- Sits on top of a washbasin leg; supports, locates and levels one front corner of the ceramic basin.
- Datum: its upper bearing face at mid-setting.
- Above: a loose rubber ring, 48 mm outside, 23 mm hole, 3 mm thick. On that rests a ceramic seat with a slot 26 mm wide, 46 mm long and 36 mm deep, which must stay located sideways.
- Below: the leg's end face, 36 mm under the datum, with an M16 × 1.5 female thread 22 mm long, open at its lower end into the hollow leg. A lock nut 8 mm high is tightened on that face.
- Travel: 10 mm down, 6 mm up, set with a spanner from below.
- Load 1.5 kN down.
- An apron hides everything down to 39 mm below the datum.
- 4,000 a year; damp air.

Three jobs stack on one axis: locate, carry, adjust. A spigot 22 mm across and 20 mm long passes the 3 mm ring and stands 17 mm in the slot, with 2 mm a side at the mouth. Its end is rounded at 6 mm to guide the basin on.

The bearing face is 54 mm across, 50 mm of it flat, so it backs the whole 48 mm ring. The body steps in to a 41 mm collar, with two flats 36 mm apart for the spanner.

The M16 × 1.5 stud is 40 mm long: 10 mm of travel, 8 mm for the nut and 22 mm in the leg. Raised by 6 mm, it keeps 16 mm of thread. Lowered by 10 mm, the collar meets the nut.

It is a CW617N brass forging, turned in two chuckings, with the flats milled. Bar of 54 mm would mostly become chips round the spigot and stud.

The model, in CadQuery:

```python
"""Cap. The leveller, drawn upside down: z = 0 is the bearing face, and the stud, which points down in use, runs towards +z. The FOOT_ sizes are those of its stepped body."""

import cadquery as cq

STUD = 16
RELIEF_D = 13.6
RELIEF_L = 3
LEVEL = 10
NUT_H = 8
SPIGOT_D, SPIGOT_L, CAP_FLATS, FLATS_Z = 22, 20, 36, 12  # the cap's spigot stands in the leg seat's slot
FOOT_D, FOOT_STEP_D, FOOT_COLLAR_D = 54, 49, 41
FOOT_BASE, FOOT_STEP, FOOT_H = 6, 11, 18
PLUG_L = 22
CAP_STUD_L = LEVEL + NUT_H + PLUG_L
FOOT_OUTSIDE = [(FOOT_COLLAR_D / 2, FOOT_H, 1), (FOOT_COLLAR_D / 2, FOOT_STEP, 1), (FOOT_STEP_D / 2, FOOT_STEP, 2.5),
                (FOOT_STEP_D / 2, FOOT_BASE, 0.5), (FOOT_D / 2, FOOT_BASE, 1.8), (FOOT_D / 2, 0, 2)]
SPIGOT_OUTSIDE = [(SPIGOT_D / 2, -SPIGOT_L, 6), (SPIGOT_D / 2, 0, 0.5)]


def rounded(corners):
    """A polygon of (x, y, rounding)."""
    points = [c[:2] for c in corners]
    sketch = cq.Sketch().polygon(points + points[:1])
    for x, y, radius in corners:
        if radius:
            sketch.reset().vertices(cq.selectors.NearestToPointSelector((x, y, 0))).fillet(radius)
    return sketch.reset()


def turned(corners):
    """A half section, revolved about z."""
    return cq.Workplane("XZ").placeSketch(rounded(corners)).revolve(360, (0, 0, 0), (0, 1, 0))


def stud(z, length):
    """The half section of a threaded stud on a shoulder at z, from its chamfered tip down to its relief."""
    return [(STUD / 2 - 1.2, z + length, 0), (STUD / 2, z + length - 1.2, 0), (STUD / 2, z + RELIEF_L, 0), (RELIEF_D / 2, z + RELIEF_L, 0), (RELIEF_D / 2, z, 0)]


flats = (
    cq.Workplane("XY", origin=(0, 0, FLATS_Z))
    .rarray(CAP_FLATS + 10, 1, 2, 1)
    .box(10, FOOT_D, FOOT_H, centered=(True, True, False))
)
cap = turned([(0, -SPIGOT_L, 0), (0, FOOT_H + CAP_STUD_L, 0), *stud(FOOT_H, CAP_STUD_L), *FOOT_OUTSIDE, *SPIGOT_OUTSIDE[::-1]]).cut(flats)

result = cap
```
